Technicians pull a small fibre module out of its switch by a wire handle, and need a soft, blue grip on it that marks the module as single-mode. The wire is 0.8 mm thick, with 11.0 mm of straight length between two bends of 0.8 mm centre-line radius; the grip goes on by hand over one bent end and must then stay put. As the handle shuts, the wire's axis passes 0.45 mm above a metal ear, and the grip has to catch on that ear by about 0.3 mm. Temperatures run from 0 to 70 °C.

A plain tube does all of this, so I extrude it in blue TPU and cut it to length. TPU is soft enough to be pushed round the wire's tight bends and tough enough for repeated snapping over metal.

The bore is 0.75 mm on a 0.8 mm wire, so the tube grips by its own stretch and needs no glue. The outside is 1.5 mm. Its radius of 0.75 mm, less the 0.45 mm between wire and ear, gives the 0.3 mm of catch. The wall is then 0.375 mm. At 11.0 mm long, the tube fills the straight part and ends where the bends begin, so it cannot creep sideways.

The part in FreeCAD (millimetres):

```python
"""Grip sleeve."""

import FreeCAD as App
import Part
from FreeCAD import Vector

SLEEVE_D, SLEEVE_BORE, SLEEVE_L = 1.5, 0.75, 11.0

origin = Vector(0, 0, 0)
axis = Vector(0, 1, 0)

outer = Part.makeCylinder(SLEEVE_D / 2, SLEEVE_L / 2, origin, axis)
bore = Part.makeCylinder(SLEEVE_BORE / 2, SLEEVE_L / 2, origin, axis)
half = outer.cut(bore)

result = half.fuse(half.mirror(origin, axis))
Part.show(result)
```
